Each pole of a three-pole, 600 V, 30 A disconnect needs one moving conductor, 4,500 a year in all, fixed in an insulating rotor through a slot of 12.2 x 3.2 mm that crosses its 22 mm hub. When on, it joins two sprung contacts that grip 3 mm metal 1 mm in front of the rotor's axis, each 10 mm wide: the line contact is centred 44 mm from the axis on one side and its tips stand 6 mm in front of the axis, and the load contact is centred 18 mm away on the other side. To switch off, the rotor turns 40 degrees and lifts the line end forward, which must open an air gap of 12 mm or more, and in the blade's plane steel arc plates begin 54 mm from the axis.

One break per pole is enough, so only the line end leaves its contact. The other end is a fan of 24 mm radius that slides in the load contact through the whole turn. It spans 58 degrees: 40 for the travel and 9 to spare at each end. No flexible lead is needed.

The line end is a 12 mm wide bar with a round tip, 52 mm long from the axis. It passes the contact's far edge by 3 mm and the arc plates by 2 mm. After 40 degrees the gap from its edge to the nearest contact tip is 39 sin 40 - 6 cos 40 - 6 = about 14 mm.

Copper, 3 mm thick, is blanked and silver plated. The narrowest way for the current, where the bar meets the fan, is about 8.5 x 3 mm: 30 / 25.5 = 1.2 A/mm².

The bar is pushed through the hub until the fan meets it. Two small lugs, staked up from the bar's edges on the far side, then lock it.

CAD program (OpenSCAD, mm):

```openscad
// Blade.

$fn = 96;

PLATE = 3;
THROW = 40;
BLADE_L = 52;
BLADE_W = 12;
BLADE_HUB = 11;
BLADE_FAN = 24;
eps = 0.01;

as_set = true;
sides = as_set ? [-1, 1] : [];

function polar(r, angle, at = [0, 0]) = at + r * [cos(angle), sin(angle)];

// A round-ended bar from p to q.
module arm(p, q, width) {
    hull()
        for (end = [p, q])
            translate(end) circle(d = width);
}

module fan() {
    difference() {
        intersection() {
            circle(BLADE_FAN, $fn = 180);
            polygon([[0, 0], polar(40, -6), polar(40, THROW + 12)]);
        }
        circle(BLADE_HUB + 0.1, $fn = 180);
    }
}

// staked lugs hold the fan against the rotor
module lug(side) {
    edge = side * BLADE_W / 2;
    polygon([[-9.2, edge - side * eps], [-9.2, edge + side], [-11.2, edge]]);
}

module lug_notch(side) {
    edge = side * BLADE_W / 2;
    polygon([
        [-11.2, edge + side * eps],
        [-11.2, edge - side],
        [-13.2, edge],
        [-13.2, edge + side * eps]
    ]);
}

module blade() {
    linear_extrude(PLATE)
        difference() {
            union() {
                fan();
                arm([BLADE_W / 2 - BLADE_L, 0], [8, 0], BLADE_W);
                for (side = sides) lug(side);
            }
            for (side = sides) lug_notch(side);
        }
}

blade();
```
